A drive tray's front lever turns on this pin, which carries the whole force that plugs the drive in. Measured in mm from the tray's mid-height, along the pin's vertical axis:

- Plastic housing: two bores of 3.6, from 4.3 to 5.9 above and below. Beyond them, wells 5.2 wide open to the outer faces at ±8; nothing may stand proud.
- Lever hub: bore 3.6, between the bearings, turning 50°.
- Load: 255 N across the pin, shared by both bearings.
- It goes in from below, after the lever. An M2.5 x 5 screw with a 4.5 head closes the upper end, and the pin must be held still while that is driven.
- The lever must stay free to turn when the screw is tight.
- Indoor air; 200,000 a year.

Plastic bores set the diameter. At 3.5, the pin presses on them with 255 / (2 × 1.6 × 3.5) = 23 MPa, and it turns freely in 3.6.

The shank is 12 long where the housing measures 11.8 between its wells. The screw therefore tightens on the pin's end and not on the plastic, and the lever stays free.

Cold-heading steel C10C lets two blows form a 4.5 head and its six-lobe recess, with hardly any waste. The head is 1.85 high and ends 0.15 below the housing's face. A bit in the recess, 2.4 across, holds the pin while the screw is driven.

The tip is drilled 7.5 deep and tapped M2.5 for 6, enough for the screw's 5. That leaves 4.7 mm² at the upper bearing, where half the load gives 27 MPa in shear. Bending is the harder test: if the hub presses only at mid-height, where the tapped hole ends, 127.5 × 5.1 = 650 N·mm on a section modulus of 3.1 mm³ gives 210 MPa. Cold-drawn C10C yields at about 300 MPa, so the pin holds. Zinc plating protects it.

The part in CadQuery (millimetres):

```python
"""Axle. A headed pin, tapped at its tip. A bit in its recess holds it while the screw is driven.

Drawn head up, with z = 0 at the seat of the head. In the tray it stands head down, with that seat 6 below mid-height."""

from math import cos, radians, sin, tan
import cadquery as cq

HEAD_D, HEAD_H, LOBE_D, LOBE_DEPTH = 4.5, 1.85, 2.4, 0.9  # ISO 14580 M2.5; ISO 10664 size 8 with straight flanks
AXLE_D, AXLE_L, TIP_CHAMFER = 3.5, 12, 0.1
THREAD_D = 2.5
THREAD_PITCH = 0.45
TAP_DEPTH = 6
DRILL_DEPTH = 7.5
TAP_DRILL = THREAD_D - THREAD_PITCH


def six_lobes():
    """The corners of the recess in the axle's head."""
    lobe = [(LOBE_D / 2, -8), (LOBE_D / 2, 8), (0.72 * LOBE_D / 2, 20), (0.72 * LOBE_D / 2, 40)]
    return [(r * cos(radians(a + turn)), r * sin(radians(a + turn))) for turn in range(0, 360, 60) for r, a in lobe]


def pin_profile(shank, length):
    """Half the section of the axle before it is drilled, from the seat of the head."""
    r = HEAD_D / 2
    return [(0, -length), (shank / 2 - TIP_CHAMFER, -length), (shank / 2, 3 * TIP_CHAMFER - length), (shank / 2, 0),
            (r, 0), (r, HEAD_H - 0.7), (r - 0.2, HEAD_H - 0.3), (r - 0.6, HEAD_H), (0, HEAD_H)]


def lobed_pin(shank, length):
    recess = cq.Workplane("XY", origin=(0, 0, HEAD_H)).polyline(six_lobes()).close().extrude(-LOBE_DEPTH)
    return (
        cq.Workplane("XZ")
        .polyline(pin_profile(shank, length)).close()
        .revolve(360, (0, 0, 0), (0, 1, 0))
        .cut(recess)
    )


pin, point = lobed_pin(AXLE_D, AXLE_L), TAP_DRILL / 2 / tan(radians(59))
tapped_hole = (
    cq.Workplane("XZ", origin=(0, 0, -AXLE_L))
    .polyline([(0, 0), (THREAD_D / 2, 0), (THREAD_D / 2, TAP_DEPTH), (TAP_DRILL / 2, TAP_DEPTH),
               (TAP_DRILL / 2, DRILL_DEPTH), (0, DRILL_DEPTH + point)])
    .close()
    .revolve(360, (0, 0, 0), (0, 1, 0))
)

result = pin.cut(tapped_hole)
```
